The cam shaft of a breaker mechanism runs in two 6006 bearings, one in each of two steel plates. The left bearing holds the shaft endways. Please design the housing of the right one, which must carry the shaft without holding it endways. Distances count outward from the right plate's inner face.

The plate is 4.76 mm thick, with a 62 mm hole and four M5 threads on a 72 mm circle. The bearing, 30 x 55 x 13 mm, stands from 2 to 15 mm; its inner ring is clamped on the shaft between rings of 37 mm diameter.

A cam turns 1.5 mm inside the plate's inner face, and a disc of 100 mm diameter turns at 18.5 mm. Nothing may touch either.

With the contacts closed and the spring charged, the bearing presses outward from the shaft's axis with 3.3 kN. It does so for 10,000 operations, indoors. We build 1,500 mechanisms a year, with one such housing in each.

A screw clamps all that sits on the shaft, so the distance between the inner rings follows from many widths. If both outer rings stood against shoulders, too short a distance would press the balls sideways. Here the 55 mm bore is made to H7 for a sliding fit. Its floor lies at 1.4 mm, 0.6 mm clear of the bearing.

The housing is turned from hollow bar in free-cutting steel, and zinc-plated with the seat masked.

A 61.95 mm spigot fills the plate's hole, and passes the load to the plate's edge instead of the screws: 3,300 / (62 x 4.76) = 11 MPa. Outside the plate, a flange of 84 x 5 mm takes four M5 screws. Their 5 mm heads end at 14.8 mm, 3.7 mm short of the turning disc.

The barrel ends level with the bearing at 15 mm, with 3.5 mm of wall round it. Inside, a lip with a 49 mm bore remains.

The model, in CadQuery:

```python
"""Floating housing. The cam shaft's right bearing slides in it, clear of the lip, so that the end screw loads neither bearing."""

import cadquery as cq

T_PLATE = 4.76
RUN = 0.05
CLEAR = {3: 3.4, 4: 4.5, 5: 5.5, 6: 6.6, 8: 9, 10: 11, 12: 13}
BIG_BEARING = (30, 55, 13)
HOUSING_D = 62
HOUSING_LIP = 2
HOUSING_FLANGE = 5
HOUSING_SCREWS = (72, 4, 45)  # circle diameter, count, start angle
HOUSING_L = HOUSING_LIP + BIG_BEARING[2]
BEARING_FLOAT = 0.6

fit = 0
play = BEARING_FLOAT
edge = 0.5

outside = BIG_BEARING[1]
screw_circle, screw_count, screw_start = HOUSING_SCREWS

# Turned body: spigot, flange and bearing sleeve, chamfered at both ends
housing = (
    cq.Workplane("XY")
    .circle((HOUSING_D - RUN) / 2)
    .extrude(T_PLATE)
    .faces("<Z").edges().chamfer(edge)
    .faces(">Z").workplane()
    .circle((HOUSING_D + 22) / 2)
    .extrude(HOUSING_FLANGE)
    .faces(">Z").workplane()
    .circle(HOUSING_D / 2)
    .extrude(HOUSING_L - T_PLATE - HOUSING_FLANGE)
    .faces(">Z").edges().chamfer(edge)
)

# Bearing seat above the lip, and the flange screws
housing = (
    housing.faces(">Z").workplane(origin=(0, 0, HOUSING_L))
    .cboreHole(outside - 6, outside - fit, HOUSING_L - HOUSING_LIP + play)
    .faces(">Z").workplane(origin=(0, 0, HOUSING_L))
    .polarArray(screw_circle / 2, screw_start, 360, screw_count)
    .hole(CLEAR[5])
)

result = housing
```
